Each thigh and shank of a walking trainer has a hollow link, fixed to a joint drive at the top, in which a 40 × 20 mm bar slides in a plastic liner with 1.6 mm walls; 400 are needed a year. Down from the joint's axis, the drive's lug holds the link's broad face with M6 screws at 72 and 92 mm, ±12 mm across, and 5 mm pins at 82 mm, ±15 mm; a circuit board takes M3 screws at 109 and 213 mm, ±17 mm, and a cover one at 224 mm, while a 12 mm plunger and a 6 mm clamp stud enter the narrow sides at 251 mm. On a shank, M6 screws at the same 72 and 92 mm, ±12 mm, also hold the shin cuff's bracket to the opposite broad face. The joint plate turns with a 57 mm radius, nothing may reach below 267 mm, and the link bears 135 N m in the joint's plane together with 115 N m sideways.

Bar and liner need a little under 44 × 24 mm, which a stock 50 × 30 mm box with 3 mm walls provides. It is only sawn, drilled and tapped, a cheap route for 400 a year.

Stress is highest at the lug's screws, where the holes weaken both broad faces. With them taken out, 135 N m gives about 28 MPa and 115 N m sideways about 40. The sum of 68 MPa stays well under 6061's 310 / 2.5 = 124.

The tube starts at 62 mm, 5 mm clear of the turning plate, and ends at 265 mm. That is as long as the limit allows with room for a liner's rim, and it gives the bar the most guidance.

Screw and pin holes go through both faces, so a block inside can be clamped and pinned too, and a shank's bracket screwed to the far face. Board and cover screws thread into the outer wall, where 3 mm holds six turns of M3. At 251 mm a 12.5 mm hole crosses both narrow sides.

The part in CadQuery (millimetres):

```python
"""Link tube. The origin lies on the joint's axis; x runs down the link, and the face toward +z takes the drive's lug."""

import cadquery as cq

TUBE_W, TUBE_H, TUBE_WALL, TUBE_R, TUBE_ENDS = 50, 30, 3, 5, (62, 265)
LUG_HOLES = [(x, y) for x in (72, 92) for y in (-12, 12)]
SHEAR_PIN = (5, 24)
LUG_PINS = [(82, -15), (82, 15)]
LOCK_AT = 251
TAIL_SCREW = 224
DRIVE_HOLES = (104, 34)
DRIVE_BOARD_AT = 161
CLEAR = {2.5: 2.9, 3: 3.4, 4: 4.5, 5: 5.5, 6: 6.6, 8: 9, 10: 11}  # ISO 273, medium


def bar(w, h, r):
    """A bar of the tube's length, with its long edges rounded."""
    return (
        cq.Workplane("YZ", origin=(TUBE_ENDS[0], 0, 0))
        .rect(w, h)
        .extrude(TUBE_ENDS[1] - TUBE_ENDS[0])
        .edges("|X")
        .fillet(r)
    )


tube = bar(TUBE_W, TUBE_H, TUBE_R).cut(
    bar(TUBE_W - 2 * TUBE_WALL, TUBE_H - 2 * TUBE_WALL, TUBE_R - TUBE_WALL)
)

# Threads are plain at their major diameter.
tube = (
    tube.copyWorkplane(cq.Workplane("XY", origin=(0, 0, TUBE_H / 2)))
    .pushPoints(LUG_HOLES)
    .hole(CLEAR[6], TUBE_H)
    .pushPoints([(TAIL_SCREW, 0)])
    .hole(3, TUBE_WALL)
    .pushPoints(LUG_PINS)
    .hole(SHEAR_PIN[0], TUBE_H)
    .center(DRIVE_BOARD_AT, 0)
    .rarray(*DRIVE_HOLES, 2, 2)
    .hole(3, TUBE_WALL)
)

tube = (
    tube.copyWorkplane(cq.Workplane("XZ", origin=(0, -TUBE_W / 2, 0)))
    .pushPoints([(LOCK_AT, 0)])
    .hole(12.5, TUBE_W)
)

result = tube
```
